Three limit switches watch a ram's travel from beside its track. They need one common mounting, parallel to the ram.

1. The mounting starts at the inner face of the frame's nose. All lengths run from there.
2. Each switch has a foot 10 mm thick and two M6 x 16 screws on the mounting's centreline. The screws lie at 281 and 375, 448 and 542, and 855 and 949 mm.
3. A 10 mm support plate stands at 763 mm. Its top edge is 25 mm below the switches' feet. The mounting is welded to it and to the nose.
4. Cams on the ram pass 35 mm inboard of the centreline, and no lower than 5 mm above the switches' feet.
5. A switch weighs about 0.7 kg. Someone may knock the free end with 100 N, and the switches must keep their setting.

Quantity: 10 a year.

The switches want a flat strip, and the support's height leaves 25 mm of depth. A 50 x 25 x 6 mm channel with its web up uses exactly that. Half its width is 25 mm, so the cams pass 10 mm away.

It is sawn to 960 mm, which leaves 11 mm beyond the last screw. That makes it overhang the support by about 190 mm. With a second moment of 28,000 mm4, a 100 N knock at the free end moves it about 0.2 mm, so the settings hold.

The 6 mm web is tapped M6 at the six places. The screws have 6 mm left after the switch's foot, so they just fill the thread, and no nuts are needed inside the channel. S235 is enough for this load.

The model, in build123d:

```python
"""Switch bar. Y runs from its middle, so its nose end is at y = -480; X runs down from the switches' feet."""

from build123d import *

RIGHT = (1, 0, 0)
LEFT = (-1, 0, 0)
AFT = (0, 1, 0)
UP = (0, 0, 1)
BASE_H, BASE_FLANGE, BASE_WALL = BASE_SECTION = 305, 54, 7
RAM_STROKE = 600
CAM_Y = 905
CAM_L = 60
SWITCH_X = 205
SWITCH_Z = 335
SWITCH_BAR_SECTION = (50, 25, 6)
SWITCH_BAR_LS = (960, 790)
SWITCH_HOLES = ((0, -60), (0, 34))
LEVER_L = 38
RAM_CLEAR, RAM_WAIT, TRIP_EARLY = 187, 352, 5  # the ram's travel at two switches along its way, the first of them on another bar, and how far before its ends the end switches trip
RAM_SWITCHES = [(-1, TRIP_EARLY - CAM_L, 1), (-1, RAM_WAIT, 1), (-1, RAM_STROKE - TRIP_EARLY, -1), (1, RAM_CLEAR, 1)]


def at(origin, z=UP, x=None):
    """A piece at origin, with its z and x pointing these ways."""
    return Plane(origin, x or (AFT if abs(z[0]) > 0.5 else RIGHT), z).location


SWITCHES = [Pos(e * SWITCH_X, CAM_Y - trip - f * LEVER_L, SWITCH_Z) for e, trip, f in RAM_SWITCHES]


def channel(width, legs, wall):
    with BuildSketch(mode=Mode.PRIVATE) as section:
        Rectangle(width, legs, align=(Align.CENTER, Align.MIN))
        with Locations((0, wall)):
            Rectangle(width - 2 * wall, legs, align=(Align.CENTER, Align.MIN), mode=Mode.SUBTRACT)
    return section.sketch


def beam(section, length, *drilled):
    """A sawn length along y, legs toward +x. drilled: (diameter, [(y, z), ...]) through the web."""
    with BuildPart() as body:
        extrude(Plane.ZX * section, amount=length / 2, both=True)
        for d, spots in drilled:
            with Locations(*[at((0, y, z), LEFT) for y, z in spots]):
                Hole(d / 2)
    return body.part


e = -1

length = SWITCH_BAR_LS[e > 0]
screws = [(place.position.Y + v - BASE_WALL - length / 2, 0) for place in SWITCHES if e * place.position.X > 0 for _, v in SWITCH_HOLES]

result = beam(channel(*SWITCH_BAR_SECTION), length, (6, screws))
```
